People on a sofa should read a robot's face from across the room, and this piece is the eye on the viewer's left; the yearly need is five. It is glued on a flat yellow oval, 314 mm wide and 170 mm high, with its middle 80 mm left of the oval's centre and the whole eye turned 8° anticlockwise, and it may not stand past the oval's edge. Two white discs, 22.8 mm across and 3 mm thick, are glued to the same oval as glints, at (-1, 18) and (-1, -20) mm from the eye's middle in the eye's own axes. The head nods indoors and carries no other load here.

Contrast and outline do the work, so the eye is one flat black shape: an oval of 74 x 91 mm, slanted by 29°. It fills about half the face's height. Two lashes 6 mm wide stand out at the top and give it a direction; their tips, 62 and 65 mm above the middle, still lie within the face after the 8° turn.

The glints sit in two 23 mm holes with 0.1 mm of play all round, so the eye also locates them while the glue sets. Between the holes 15 mm of sheet remain.

Black acrylic comes glossy and coloured through, so it needs no paint, and a laser cuts outline and holes in one pass with clean edges. The sheet is 4 mm thick, which leaves the discs 1 mm below its surface.

The part in build123d (millimetres):

```python
"""Eye. The lashes point along +y."""

from build123d import *

UP, DOWN, FRONT, BACK, LEFT, RIGHT = (Vector(v) for v in ((0, 0, 1), (0, 0, -1), (0, -1, 0), (0, 1, 0), (-1, 0, 0), (1, 0, 0)))
CUT = Mode.SUBTRACT
EYE = (74, 91)
EYE_T = 4
EYE_SLANT = 29
LASHES, LASH_W, HIGHLIGHTS, HIGHLIGHT_D = ((-21, 62), (-2, 65)), 6, ((-1, 18), (-1, -20)), 23


def posts(points, d, length, way=UP, mode=Mode.ADD):
    """Cylinders that start at the points and run along way."""
    with Locations(*[Plane(p, z_dir=way) for p in points]):
        Cylinder(d / 2, length, align=(Align.CENTER, Align.CENTER, Align.MIN), mode=mode)


def holes(points, d, depth, way=DOWN, lead_in=0.0):
    """Holes that start at the points and run along way."""
    posts(points, d, depth, way, CUT)
    if lead_in:
        with Locations(*[Plane(p, z_dir=way) for p in points]):
            Cone(d / 2 + lead_in, d / 2, lead_in, align=(Align.CENTER, Align.CENTER, Align.MIN), mode=CUT)


def at_z(points, z):
    return [(x, y, z) for x, y in points]


with BuildPart() as eye:
    with BuildSketch():
        Ellipse(EYE[0] / 2, EYE[1] / 2, rotation=EYE_SLANT)
        for x, tip in LASHES:
            with Locations((x, tip)):
                RectangleRounded(LASH_W, 40, 2, align=(Align.CENTER, Align.MAX))
    extrude(amount=EYE_T)
    holes(at_z(HIGHLIGHTS, 0), HIGHLIGHT_D, EYE_T, UP)

result = eye.part
```
